Backboards of two lamp banks meet edge to edge in the middle of a tower, with no post behind the joint. This part keeps their edges level.

- The boards are 12 mm plywood, with a 4 mm upright gap between them. At one of the two places a level seam also meets the gap from one side, so three boards come together there.
- Pilot holes can be drilled to suit.
- Screws must not come out at the back.
- Reflectors begin 32 mm to each side of the gap's middle, and an earthing strip's edge lies 36 mm below the seam.
- A hand may press one board's edge with 100 N. The two places share it, except on the board above the seam, which reaches only one of them.
- UV-C shines on it. 40 are needed a year.

Where three boards meet, each needs its own screw, so the plate has four holes, one in each quarter. The same plate then serves the simpler place too.

The holes are 16 mm from the gap's middle and 18 mm from the seam. That puts every screw at least 14 mm inside a board's edge, where plywood doesn't split. With 11 to 12 mm of plate beyond them, the outline is 54 × 60 mm: 5 mm clear of the reflectors and 6 mm clear of the strip.

It is laser-cut from 2 mm 5052, which UV-C doesn't harm. The board above the seam has only one screw in the plate, which takes the whole 100 N. There the plate bends by 100 × 16 = 1600 N mm, or 92 MPa over the 26 mm that the hole leaves of half its height. That is under half the 193 MPa at which 5052-H32 yields. Tapping screws 3.5 × 9.5 go 7.5 mm into the 12 mm boards and stay hidden.

The part in FreeCAD (millimetres):

```python
"""Splice plate."""

import FreeCAD as App
import Part
from FreeCAD import Vector

Z = Vector(0, 0, 1)
SHEET = 2
SPLICE = (54, 60)
SPLICE_SCREWS = [(u, v) for u in (-16, 16) for v in (-18, 18)]


def holes(shape, points, way, diameter, depth):
    """Cuts round holes that start at points and run along way."""
    return shape.cut([Part.makeCylinder(diameter / 2, depth, point, way) for point in points])


def on_z(points, z):
    return [Vector(u, v, z) for u, v in points]


def slab(length, width, radius, thickness):
    """A plate with round corners, centred on the origin in x and y."""
    box = Part.makeBox(length, width, thickness, Vector(-length / 2, -width / 2, 0))
    corners = [e for e in box.Edges if abs(e.CenterOfMass.z - thickness / 2) < 1e-6]
    return box.makeFillet(radius, corners)


plate = slab(*SPLICE, 3, SHEET)
plate = holes(plate, on_z(SPLICE_SCREWS, 0), Z, 4, SHEET)

result = plate
Part.show(result)
```
